When a robot's base drive runs away, something under its turret has to strike a bumper on the fixed column and stop the arm from either direction. The turret's underside has a pocket 34 mm wide and 3.8 mm deep that ends 47 mm from the turning axis and, outward, at a flush rim 62 mm from it (60.6 mm at the pocket's sides), with two 4.5 mm holes through its floor, 12.5 mm to either side of the middle and 53 mm from the axis. The bumper reaches from 51 to 62.5 mm from the axis and from 1 to 12 mm below the turret's face, the column beside it ends 1 mm below that face, has a radius of 52 mm, and 52.9 mm at the corners of the steel plate behind the bumper, and must be passed freely, and the blow is about 3 kN sideways; 600 pieces a year, indoors.

The blow is sideways, so it should go into the pocket's walls and not into screws. A foot 33.8 mm wide fills the pocket with 0.1 mm on each side, and two M4 screws from behind keep it from tipping out. Their threads are cut in the foot, which is 4 mm thick. It stands 0.2 mm out of the pocket, which keeps the blade off the rim and leaves 0.8 mm above the column.

A blade stands on the foot, 9 mm thick and 9.5 mm deep. It starts 53.5 mm from the axis, 1.5 mm clear of the column and 0.6 mm clear of the plate's corners, and reaches 12 mm below the turret's face, so it meets the bumper over its full height. Of its depth, 7 mm stand on the foot, and the force acts 6.3 mm from there: 3,000 × 6.3 / (7 × 9² / 6) = 200 MPa. C45 steel bears that without hardening.

Foot and blade are milled from one piece, from opposite sides, so there is no joint at the most loaded section. The finish is blackened.

The part in CadQuery (millimetres):

```python
"""Stop dog. x runs down the turning axis, with the turret's face at x = 80; outward is -z."""

import cadquery as cq

NOSE_LENGTH = 80
DOG_T, DOG_Z, DOG_HEIGHT = 9, (-63, -53.5), 12
DOG_FOOT, DOG_FOOT_Z, DOG_FOOT_T, DOG_CORNER, DOG_PLAY = 34, (-60.5, -47), 4, 3, 0.2
DOG_FLOOR, DOG_SCREWS = NOSE_LENGTH - 3.8, [(-12.5, -53), (12.5, -53)]

dog_foot = (
    cq.Workplane("YZ", origin=(DOG_FLOOR, 0, 0))
    .center(0, sum(DOG_FOOT_Z) / 2)
    .rect(DOG_FOOT - DOG_PLAY, DOG_FOOT_Z[1] - DOG_FOOT_Z[0])
    .extrude(DOG_FOOT_T)
    .edges("|X")
    .fillet(DOG_CORNER)
    .faces("<X")
    .workplane(origin=(DOG_FLOOR, 0, 0))
    .pushPoints(DOG_SCREWS)
    .hole(4)
)

dog_blade = (
    cq.Workplane("YZ", origin=(DOG_FLOOR + DOG_FOOT_T, 0, 0))
    .center(0, sum(DOG_Z) / 2)
    .rect(DOG_T, DOG_Z[1] - DOG_Z[0])
    .extrude(NOSE_LENGTH + DOG_HEIGHT - DOG_FLOOR - DOG_FOOT_T)
    .edges("|X")
    .fillet(1)
)

result = dog_foot.union(dog_blade)
```
